This part closes the aisle end of a plug-in fan module. It lets air in, shields the opening and ties the module to the chassis.

Positions are from the bay's middle and floor, seen from the aisle. The bay is 43 × 41.4 mm, and 12 mm of chassis face is free on its right. A ferrule with a 4.6 mm spigot, 0.8 mm long, sits 25.65 right and 16.7 up. A lamp at 26.3 right and 8 up must show.

Behind lies a bracket, flat from 19.4 mm each side inward. It has M3 threads at 13.8 right, 34.1 up and at 16.2 left, 7.3 up. Their screws are M3 x 3, countersunk, with undercut heads 5.5 mm across and 0.55 mm high. The bracket's outer faces lie 21 mm each side and on the bay's floor. Measured from the face's front, its floor starts 4.7 mm back; on the right its bend ends 31.5 up, and the wall above that starts 2.8 mm back. Handle screws, M2.5, pass 9 left at 10.3 and 35.8 up.

A conductive gasket, 3.6 mm wide, 30.6 long and 1.5 high, must sit under the bay's roof, squeezed by about a third. The face must be earthed. Holes may be 6 mm across at most. The handle may pull with 100 N while the ferrule is held. Quantity: 50,000 a year.

The ear decides the sheet. With 100 N at the ferrule, 6.3 mm from the bracket's edge, bending spread over the 29.5 mm height of its root gives 200 MPa in 0.8 mm steel. The real spread is poorer; I estimate 270 MPa, to be tested. S350GD has room for that, and 0.6 mm sheet would not.

Air enters through hexagons 4.5 mm across flats, 5.2 mm over corners, with webs of 0.8 mm, one sheet thickness, which a progressive die can punch. Solid lands stay round the screws.

The top flange lies at 40.4 mm, leaving the gasket 1.0 mm under the roof, which squeezes it by a third. The bottom flange stiffens the face and meets the bay's floor. Slots beside the top and side bends keep the sheet from tearing.

Two countersunk holes on a diagonal keep the undercut M3 heads flush; an ordinary head, still 3.9 mm wide at the sheet's back, would jam on the bracket's thread. The ferrule's hole is countersunk at the back, so its spigot can be flared flush with the chassis side. The front is painted black; flanges and back stay bare zinc for earthing.

CAD program (FreeCAD, mm):

```python
"""Faceplate. Seen from the aisle, x runs left from the bay's middle (the ear, on the right, has negative x), y up from its floor, z from the painted front into the chassis."""

import math
import FreeCAD as App
import Part
from FreeCAD import Vector

SHEET = 0.8  # faceplate and bracket; 100 N on the handle, with the ferrule held, gives an estimated 270 MPa along the ear's root
RELIEF, RELIEF_DEEP, RELIEF_R, TIP_ROUND = 0.9, 0.6, 0.4, 0.5  # slots beside the bends
FAN = 40
FAN_PLAY = 0.2
WALL_Y = FAN / 2 + FAN_PLAY + SHEET
FACE_BEND_R = 0.7
FACE_BEND_OUT = FACE_BEND_R + SHEET
FACE_Y, FACE_TOP, EAR_Y, EAR_TOP = 20.5, 39.4, -30.8, 31
SIDE_Y, FACE_BOTTOM = WALL_Y - FACE_BEND_OUT, FACE_BEND_OUT  # side and bottom flange lie flush with the bracket's wall and floor
LEDGE_HALF = 14.8
LEDGE_Z = 38.9
TOP_REACH = 4.5
SIDE_REACH = 2.6
FOOT_HALF = 19
TOP_TAB_Y, SIDE_Z = (LEDGE_HALF + RELIEF, SIDE_Y), (EAR_TOP + RELIEF, FACE_TOP - SHEET)
FACE_FLANGES = [  # middle of the root, direction, width, reach, corner radius
    ((0, LEDGE_Z), 90, 2 * LEDGE_HALF, TOP_REACH, TIP_ROUND),
    *[((side * sum(TOP_TAB_Y) / 2, FACE_TOP), 90, TOP_TAB_Y[1] - TOP_TAB_Y[0], TOP_REACH, TIP_ROUND) for side in (-1, 1)],
    ((-SIDE_Y, sum(SIDE_Z) / 2), 180, SIDE_Z[1] - SIDE_Z[0], SIDE_REACH, TIP_ROUND),
    ((0, FACE_BOTTOM), -90, 2 * FOOT_HALF, TOP_REACH, TIP_ROUND)]  # stiffens the face and closes the seam to the bay's floor
GRILLE_Y, GRILLE_Z, GRILLE_HALF, GRILLE_TOP = 1.2, 20.7, 18.3, 36.6
GRILLE_BOTTOM = FACE_BOTTOM + 2 * SHEET  # the lowest cells lose their tips beside the bend
HEX_AF, HEX_PITCH = 4.5, 5.3
HEX_ROWS = [(-1, 2), (-2.5, 0.5), (-3, 3), (-3.5, 3.5), (-3, 3), (-2.5, 2.5), (-2, 2), (-1.5, 0.5)]  # first and last cell, from below
FACE_SCREW_OFF, FACE_SCREW_LAND = (15, 13.4), 4.2  # on a diagonal
FACE_SCREWS = {side: (GRILLE_Y + side * FACE_SCREW_OFF[0], GRILLE_Z - side * FACE_SCREW_OFF[1]) for side in (-1, 1)}
SINK_D, SINK_HOLE = 5.5, 4.4
FERRULE_AT = (EAR_Y - FACE_Y) / 2, 16.7
LAMP_AT, LAMP_D = (-26.3, 8), 3.2  # window for the chassis's status lamp
HANDLE_Y = 9
HANDLE_Z = (10.3, 35.8)
HANDLE_LAND = 3.2
HANDLE_CLEAR = 2.9
FACE_HOLES = [(LAMP_AT, LAMP_D), *[((HANDLE_Y, z), HANDLE_CLEAR) for z in HANDLE_Z]]
FERRULE_HOLE = 4.7
FLARE = 0.3


def prism(points):
    """A sheet with straight edges through points (x, y)."""
    corners = [Vector(x, y, 0) for x, y in points]
    return Part.Face(Part.makePolygon(corners + corners[:1])).extrude(Vector(0, 0, SHEET))


def outline(corners):
    """A sheet through corners (x, y) or (x, y, radius)."""
    sheet = prism([c[:2] for c in corners])
    for x, y, radius in [c for c in corners if c[2:]]:
        middle = Vector(x, y, SHEET / 2)
        edge = min(sheet.Edges, key=lambda e: e.CenterOfMass.distanceToPoint(middle))
        sheet = sheet.makeFillet(radius, [edge])
    return sheet


def flange(wide, reach, corner, inner):
    """A flange that bends up from the y axis and ends reach above the sheet's underside."""
    outer, diagonal = inner + SHEET, math.sqrt(0.5)

    def at(x, z):
        return Vector(x, -wide / 2, z)

    profile = Part.Wire([
        Part.Arc(at(0, 0), at(outer * diagonal, outer - outer * diagonal), at(outer, outer)).toShape(),
        Part.makeLine(at(outer, outer), at(outer, reach)),
        Part.makeLine(at(outer, reach), at(inner, reach)),
        Part.makeLine(at(inner, reach), at(inner, outer)),
        Part.Arc(at(inner, outer), at(inner * diagonal, outer - inner * diagonal), at(0, SHEET)).toShape(),
        Part.makeLine(at(0, SHEET), at(0, 0)),
    ])
    solid = Part.Face(profile).extrude(Vector(0, wide, 0))
    tips = [e for e in solid.Edges if e.BoundBox.ZMin > reach - 0.01 and e.BoundBox.YLength < 0.01]
    return solid.makeFillet(corner, tips)


def face_outline():
    notch_z, notch_y = LEDGE_Z - RELIEF_DEEP, RELIEF_DEEP - SIDE_Y
    top = [(TOP_TAB_Y[0], FACE_TOP), (TOP_TAB_Y[0], notch_z, RELIEF_R), (LEDGE_HALF, notch_z, RELIEF_R), (LEDGE_HALF, LEDGE_Z)]
    side = [(-SIDE_Y, FACE_TOP), (-SIDE_Y, SIDE_Z[0]), (notch_y, SIDE_Z[0], RELIEF_R), (notch_y, EAR_TOP, RELIEF_R)]
    ear = [(EAR_Y, EAR_TOP, 2), (EAR_Y, 0, 1.2), (-FACE_Y, 0, 0.6), (-FACE_Y, FACE_BOTTOM, 0.8)]
    far = [(FACE_Y, FACE_BOTTOM, 1), (FACE_Y, FACE_TOP, TIP_ROUND)]
    return outline(top + [(-y, *rest) for y, *rest in top[::-1]] + side + ear + far)


def grille():
    """The honeycomb's cells, trimmed to the field and round the screws."""
    rise = HEX_PITCH * math.sin(math.radians(60))
    cells = [(GRILLE_Y + (first + k) * HEX_PITCH, GRILLE_Z + (row - (len(HEX_ROWS) - 1) / 2) * rise)
             for row, (first, last) in enumerate(HEX_ROWS) for k in range(int(last - first) + 1)]
    radius = HEX_AF / 2 / math.cos(math.radians(30))
    angles = [math.radians(a) for a in range(30, 390, 60)]
    cell = prism([(radius * math.cos(a), radius * math.sin(a)) for a in angles])
    holes = Part.makeCompound([cell.translated(Vector(y, z, 0)) for y, z in cells])
    lands = [Part.makeCylinder(FACE_SCREW_LAND, SHEET, Vector(y, z, 0)) for y, z in FACE_SCREWS.values()]
    lands += [Part.makeCylinder(HANDLE_LAND, SHEET, Vector(HANDLE_Y, z, 0)) for z in HANDLE_Z]
    field = Part.makeBox(2 * GRILLE_HALF, GRILLE_TOP - GRILLE_BOTTOM, SHEET, Vector(GRILLE_Y - GRILLE_HALF, GRILLE_BOTTOM, 0))
    return field.common(holes).cut(Part.makeCompound(lands))


def countersunk(start, direction, hole, sink):
    """A hole through the sheet with a 90 degree countersink at its start."""
    return Part.makeCylinder(hole / 2, SHEET, start, direction).fuse(
        Part.makeCone(sink / 2, hole / 2, (sink - hole) / 2, start, direction))


plate = face_outline().cut(grille())
for at, d in FACE_HOLES:
    plate = plate.cut(Part.makeCylinder(d / 2, SHEET, Vector(*at, 0)))
for at in FACE_SCREWS.values():
    plate = plate.cut(countersunk(Vector(*at, 0), Vector(0, 0, 1), SINK_HOLE, SINK_D))
plate = plate.cut(countersunk(Vector(*FERRULE_AT, SHEET), Vector(0, 0, -1), FERRULE_HOLE, FERRULE_HOLE + 2 * FLARE))
for at, way, *sizes in FACE_FLANGES:
    bend = flange(*sizes, FACE_BEND_R).rotated(Vector(0, 0, 0), Vector(0, 0, 1), way)
    plate = plate.fuse(bend.translated(Vector(*at, 0)))

result = plate.removeSplitter()
Part.show(result)
```
